- When a pool robot is put away, its cable hangs in loops from a hanger. This part sits on the hanger and gives the loops a rounded back to lie on, so that they do not kink over an edge.
- Cable: 18.3 m long, 12 mm thick, about ten loops; allow 25 N in all.
- Hanger bed: flat and 3 mm thick. Measured from the upright handle behind it, the bed runs forward 146 mm to a raised lip, 21 mm high. It is 300 mm wide, with drain slots beyond 100 mm from the centreline.
- The bed may be drilled. It is open from below until the hanger is mounted; then the post's hollow head stands under its rear 48 mm, to 52 mm on each side of the centreline.
- Sun and dripping water, which must not collect.
- Number a year: 20,000.

Ten 12 mm loops side by side need about 120 mm, and the bed offers 146. The saddle is 116 mm long at its foot and 111 mm at its crown, so it fits between handle and lip. Its stops leave 90 mm between them, so seven loops lie side by side and three ride on their neighbours.

Across, it reaches from end to end of the bed, 300 mm, and stands 60 mm high, with both ends rounded down to the bed at a radius of 60 mm, five times the cable's thickness. A saddle 116 mm wide and 26 mm high, with a crown of 60 mm, would not do: the loops do not drop off at its sides, as the bed runs on to 150 mm from the centreline. From the edge of that crown a loop falls only 26 mm in 120, about 12°, and then kinks over the bare end of the bed.

On the 60 mm crown the loops lie 39 mm above the lip, which cannot hold them, so the top has a stop at each of its four corners, 25 mm high for two layers of cable; water runs off between the stops. The saddle covers all but the front drain slot on each side, and sheds water past the bed's ends. What runs down behind it, into the 2 mm before the handle, reaches the covered slots through two notches in the rear rim.

25 N is little, so a PP shell with 2.5 mm walls is enough. The PP must be a UV-stabilised grade, as plain PP turns brittle in the sun. Open below and closed above, it sheds water and moulds without slides, parted at its rim. Two 10 mm bosses inside, on the centreline, have 4 mm pilot holes for screws from under the bed, so no screw head touches the cable. They stand the full height of the saddle, so a rib ties them to the front and rear walls, and they are cored almost to the top against sink marks. The long core pins may bend a little at their tips; that does no harm, as the screws bite only near the foot. The rear screw lies over the post's head, so both are driven before the hanger is mounted.

The part in CadQuery (millimetres):

```python
"""Cable saddle. X runs forward, and the handle's face is at x = -132; y is counted from the centreline, z from the top of the bed."""

import math
import cadquery as cq

TAPER = 0.7
THIN = 2.5
PILOT = 4.0
BOSS = 10
SADDLE_SCREWS = [(-108, 0), (-45, 0)]
SADDLE_W, SADDLE_H, STOP_H = 300, 60, 25        # the height is also the radius of the ends, five times the cable's thickness


def tan(degrees):
    return math.tan(math.radians(degrees))


def oblong(height, u0, u1, v0, v1, radius=0, grow=0.0):
    """A rectangle at a height, grown outward on all sides, with its corners rounded."""
    sketch = cq.Sketch().rect(u1 - u0 + 2 * grow, v1 - v0 + 2 * grow)
    if radius:
        sketch = sketch.vertices().fillet(max(radius + grow, 0.4))
    return sketch.moved(cq.Location(cq.Vector((u0 + u1) / 2, (v0 + v1) / 2, height)))


def stack(*sections):
    """A ruled loft through the sections."""
    return cq.Workplane("XY").placeSketch(*sections).loft(ruled=True)


def pegs(spots, z, length, d0, d1):
    """Upright cones of diameter d0 at their foot and d1 at their top."""
    cone = cq.Solid.makeCone(d0 / 2, d1 / 2, length)
    return cq.Workplane("XY", origin=(0, 0, z)).pushPoints(spots).eachpoint(lambda loc: cone.moved(loc))


def saddle_form(inset):
    """A back with round ends, and a stop at each corner of its top."""
    # the upper half of this slot is the back's section
    section = (
        cq.Workplane("YZ")
        .workplane(offset=-140)
        .slot2D(SADDLE_W - 2 * inset, 2 * (SADDLE_H - inset))
        .extrude(140)
    )
    form = stack(
        oblong(-inset, -130, -14, -151, 151, 8, -inset),
        oblong(90 - inset, -127, -18.5, -151, 151, 8, -inset),
    ).intersect(section)
    for x in (-127, -28):
        for y in (-88, 62):
            stop = (x, x + 10, y, y + 26, 3)
            form = form.union(
                stack(
                    oblong(SADDLE_H - 10, *stop, -inset),
                    oblong(SADDLE_H + STOP_H - inset, *stop, -1 - inset),
                )
            )
    return form


saddle = saddle_form(0).cut(saddle_form(THIN))

# rib that ties the bosses to the walls
saddle = saddle.union(
    stack(
        oblong(1, -128.8, -15.2, -0.6, 0.6),
        oblong(SADDLE_H - 1, -126.8, -18.2, -1.1, 1.1),
    )
)

boss_h, pilot_h = SADDLE_H - 1, SADDLE_H - 3
saddle = saddle.union(pegs(SADDLE_SCREWS, 0, boss_h, BOSS + 0.6 - 2 * boss_h * tan(TAPER), BOSS + 0.6))
saddle = saddle.cut(pegs(SADDLE_SCREWS, 0, pilot_h, PILOT, PILOT - 2 * pilot_h * tan(TAPER)))

for y in (-118, 118):                       # notches that lead the water behind the saddle to the drain slots
    notch = (-135, -120, y - 8, y + 8)
    saddle = saddle.cut(stack(oblong(-1, *notch), oblong(3, *notch, grow=-0.3)))

result = saddle
```
